This piece joins a servo to a strain wave gearhead and helps clamp its 284 N m reaction; stations run from the face under the host's 9 mm washers, positive toward the output. The servo (70 mm square, 60 mm pilot, four M5 on 85 mm at 45°) seats at -18, and a 35 mm hub turns inside from -13, with set screws at -8.6 reached from the side, a 35 x 45 x 7 seal changed from the motor side, and a 35 x 47 x 7 bearing from 7 to 14, within a 61.3 mm sleeve. At 7 lies a grease-tight joint with a 3 mm rim, 110 mm across and gripped outside 90 mm, then a 109.99 mm ring to centre; twelve M4 screws at 30° steps and four at 45° pass on 102 mm, a 3 mm pin stands 2 mm proud at 255°, and we need 1,500 a year.

Centring decides the process. The 110 mm lip, rim face and bearing seat are turned in one chucking from 6061-T6 bar, which also keeps it light. The lip is 5 mm deep: 3 for the rim and 2 to hold the ring.

The motor end is milled to 73 mm square, with corners turned to 92 mm so that the counterbores of the four M4 screws at 45° clear them by 1 mm. That leaves only 1 mm of metal outside the M5 threads, and less at the chamfered edge.

A recess 16 mm deep surrounds the hub, and the seal lies flush in its floor, so it can be pulled with the motor off. A 13 mm side hole admits the key. The bearing sits in a 55 mm boss, 3.15 mm clear of the sleeve. An O-ring groove lies inside the screw circle, and a 3.2 mm socket takes the pin.

The model, in build123d:

```python
"""Adapter."""

from math import cos, radians, sin, tan
from build123d import *

EDGE = 0.5  # chamfer on outer edges and lead-ins
BREAK = 0.3  # chamfer on thin walls
DRILL_POINT = 140
PITCH = {3: 0.5, 4: 0.7, 5: 0.8}
CLEARANCE = {3: 3.4, 4: 4.5}
COUNTERBORE = {3: (6, 3.3), 4: (8, 4.4)}
MOUNT_CIRCLE, MOUNT_SCREW = 102, 4
MOUNT_ANGLES = [30 * k for k in range(12)]
CORNER_ANGLES = [45 + 90 * k for k in range(4)]
CASE_SCREW = 4
MOTOR_PILOT, MOTOR_CIRCLE, MOTOR_SCREW, MOTOR_THREAD_L = 60, 85, 5, 10
DOWEL_L = 20
DOWEL_SLIP_D = 3.2
FRONT_BEARING = (35, 47, 7)
INPUT_SEAL = (35, 45, 7)
BRIM_ORING, BRIM_GROOVE = (92, 1.5), (2, 1.15)
FLANGE_D, FLANGE_T = 115, 12
SQUARE, SQUARE_H, CORNER_D, WITNESS_H = 73, 18, 92, 0.3
RECESS_DEPTH, THREAD_CHAMFER = 16, 0.3
ACCESS_D, ACCESS_Z, ACCESS_ANGLE = 13, -8.6, 90
PLATE_T, BRIM_RELIEF, BOSS_D, SHOULDER_T, SHOULDER_BORE = 7, 1, 55, 2, 43
FLOOR_Z = RECESS_DEPTH - SQUARE_H
SHOULDER_Z = FLOOR_Z + INPUT_SEAL[2]  # the seal lies flush in the recess, and is changed with only the motor off
FRONT_BEARING_Z = SHOULDER_Z + SHOULDER_T
BOSS_Z = FRONT_BEARING_Z + FRONT_BEARING[2]
RIM_BORE, RIM_T = 90, 3
RING_D = 110
PLUG_ANGLE = 255
PLUG_PIN_SUNK = 15
PIN_SOCKET_DEPTH = DOWEL_L - PLUG_PIN_SUNK - RIM_T + EDGE
BASE = (Align.CENTER, Align.CENTER, Align.MIN)


def polar(r, angle):
    return r * cos(radians(angle)), r * sin(radians(angle))


def on_circle(d, angles, z=0):
    return [(*polar(d / 2, a), z) for a in angles]


def chamfered(corners):
    """Points (diameter, z) of a closed half section; a corner's third number is its chamfer."""
    points = []
    for before, (d, z, *size), after in zip(corners[-1:] + corners, corners, corners[1:] + corners[:1]):
        if not size:
            points.append((d, z))
            continue
        for other in (before, after):
            way = Vector((other[0] - d) / 2, other[1] - z).normalized() * size[0]
            points.append((d + 2 * way.X, z + way.Y))
    return points


def half_section(corners):
    """The sketch that a turned piece is revolved from; a negative chamfer is a radius."""
    with BuildSketch(Plane.XZ) as section:
        with BuildLine():
            Polyline([(d / 2, z) for d, z in chamfered([c[:2] if c[2:] < (0,) else c for c in corners])], close=True)
        make_face()
        for d, z, size in (c for c in corners if len(c) > 2 and c[2] < 0):
            fillet(section.vertices().sort_by_distance((d / 2, z, 0))[0], -size)
    return section.sketch


def drilled(d, depth):
    """Corners at the foot of a hole drilled down from z = 0."""
    return [(d, -depth), (0, -depth - d / 2 / tan(radians(DRILL_POINT / 2)))]


def tap_drill(size, length):
    """Diameter and depth of the drilling under a blind thread."""
    return size - PITCH[size], length + 3 * PITCH[size]


def blind_hole(size, length, drill=None):
    """The room that a blind hole takes below z = 0: plain, or tapped or reamed in a deeper drilling."""
    foot = drilled(*drill(size, length)) if drill else drilled(size, length)
    step = [(size, -length), (foot[0][0], -length)] if drill else []
    with BuildPart() as hole:
        revolve(half_section([(0, 0), (size, 0), *step, *foot]), Axis.Z)
    return hole.part


def face_groove(oring, groove, z, way):
    """Section of an O-ring's groove, sunk from z up (1) or down (-1)."""
    mean, (width, depth) = sum(oring), groove
    return half_section([(mean - width, z), (mean + width, z), (mean + width, z + way * depth), (mean - width, z + way * depth)])


relief_z = PLATE_T - BRIM_RELIEF
with BuildPart() as adapter:
    with BuildSketch():
        Circle(CORNER_D / 2)
        Rectangle(SQUARE, SQUARE, mode=Mode.INTERSECT)
    extrude(amount=-SQUARE_H)
    chamfer(adapter.edges().group_by(Axis.Z)[0], EDGE)
    # flange, with the lip that centres brim and ring, and the bearing boss
    revolve(half_section([
        (0, -WITNESS_H), (CORNER_D, -WITNESS_H), (CORNER_D, 0), (FLANGE_D, 0, EDGE), (FLANGE_D, FLANGE_T, BREAK),
        (RING_D, FLANGE_T, BREAK), (RING_D, PLATE_T), (RIM_BORE, PLATE_T), (RIM_BORE, relief_z),
        (BOSS_D, relief_z), (BOSS_D, BOSS_Z, EDGE), (0, BOSS_Z)]), Axis.Z)
    # motor recess, seal seat and bearing seat
    revolve(half_section([
        (0, -SQUARE_H), (MOTOR_PILOT + 2 * EDGE, -SQUARE_H), (MOTOR_PILOT, EDGE - SQUARE_H), (MOTOR_PILOT, FLOOR_Z),
        (INPUT_SEAL[1], FLOOR_Z, EDGE), (INPUT_SEAL[1], SHOULDER_Z), (SHOULDER_BORE, SHOULDER_Z),
        (SHOULDER_BORE, FRONT_BEARING_Z, BREAK), (FRONT_BEARING[1], FRONT_BEARING_Z),
        (FRONT_BEARING[1], BOSS_Z - EDGE), (FRONT_BEARING[1] + 2 * EDGE, BOSS_Z), (0, BOSS_Z)]), Axis.Z, mode=Mode.SUBTRACT)
    revolve(face_groove(BRIM_ORING, BRIM_GROOVE, PLATE_T, -1), Axis.Z, mode=Mode.SUBTRACT)
    with Locations(on_circle(MOUNT_CIRCLE, MOUNT_ANGLES + CORNER_ANGLES)):
        Hole(CLEARANCE[MOUNT_SCREW] / 2)
    with Locations(on_circle(MOUNT_CIRCLE, CORNER_ANGLES)):
        Hole(COUNTERBORE[CASE_SCREW][0] / 2, COUNTERBORE[CASE_SCREW][1])
    with Locations(on_circle(MOTOR_CIRCLE, CORNER_ANGLES, -SQUARE_H)):
        add(blind_hole(MOTOR_SCREW, MOTOR_THREAD_L, tap_drill), rotation=(180, 0, 0), mode=Mode.SUBTRACT)
        Cone(MOTOR_SCREW / 2 + THREAD_CHAMFER, MOTOR_SCREW / 2, THREAD_CHAMFER, align=BASE, mode=Mode.SUBTRACT)
    with Locations(on_circle(MOUNT_CIRCLE, [PLUG_ANGLE], PLATE_T)):  # the 3 mm pin clocks the adapter
        add(blind_hole(DOWEL_SLIP_D, PIN_SOCKET_DEPTH), mode=Mode.SUBTRACT)
    with Locations(Pos(Z=ACCESS_Z) * Rot(Z=ACCESS_ANGLE) * Rot(Y=90)):  # a key reaches the hub's set screws here
        Cylinder(ACCESS_D / 2, SQUARE, align=BASE, mode=Mode.SUBTRACT)

result = adapter.part
```
